- Ends the travel of two sprung wheel forks, and keeps their springs loaded when the whole track unit is taken off the hull.
- Datum: the hull wall's outer face.
- Hull: wall 2 thick with a 5.2 hole; behind it a bar 10 thick with a 5.0 hole. The pin must pull out of both by hand, together with the forks.
- Forks: two 2 mm arms, centred 1.35 and 3.65 outside the wall, with slots 6.7 wide.
- A removable plate stands 41 outside the wall, with no hole for the pin. A slanting opening 3.2 wide crosses it in front of the pin's end.
- Load: the arms push opposite ways with up to 290 N each. With one wheel lifted, a single arm's push remains.
- Grit. 300 a year.

The pin is held without any thread or clip. A 6 mm body starts at the wall and runs 40.7 outward, so the outer plate, 0.3 away, keeps it from backing out; the plate's 3.2 opening is too narrow for it. Its shoulder is wider than the 5.2 hole and stops it going further in. Off the hull there is no wall to stop it, and only the arms' pinch holds it: with a friction of 0.15, 2 x 290 x 0.15 = 87 N. Pressing both wheels up eases that grip and can let the pin slide out and the springs go, so leave the wheels alone until the unit is back on.

The spigot is 4.9 across and 11 long. It passes the wall and sits 9 deep in the bar with 0.1 of play, so it pulls out by hand. A 2 mm taper at its tip finds the hole while the heavy track unit is being offered up.

The worst load is one arm alone, 3.65 outside the wall. The wall's hole is too loose to help, so the lever runs to the bar: 290 x 5.65 = 1640 N mm. The 4.9 section has 11.6 mm³, so it sees about 141 MPa, below the yield of 303. Stainless also won't rust into the aluminium or steel round it. The part is faced bar with one turned step.

The model, in OpenSCAD:

```openscad
// Swing stop pin. It passes the ears' slots; its spigot sits in the floor rail, and the side plate keeps it from backing out.

$fn = 96;

plate_t = 2;  // plates and brackets
lead_in = 0.4;
hull_side = 90;  // inner face of a side wall
wall_y = hull_side + plate_t;
plate_y = 133;
standoff_l = plate_y - wall_y;
fork_gap = 0.3;

// the stop pin comes off with the forks, and keeps their springs loaded
stop_pin_d = 6;
stop_seat_d = 5;
stop_seat_l = 11;
stop_fit = 0.1;

stop_pin_l = standoff_l - fork_gap;

r = (stop_seat_d - stop_fit) / 2;
body = stop_pin_d / 2;

rotate_extrude()
    polygon([
        [0, -stop_seat_l],
        [r - 1, -stop_seat_l],
        [r, 2 - stop_seat_l],
        [r, 0],
        [body, 0],
        [body, stop_pin_l - lead_in],
        [body - lead_in, stop_pin_l],
        [0, stop_pin_l]
    ]);
```
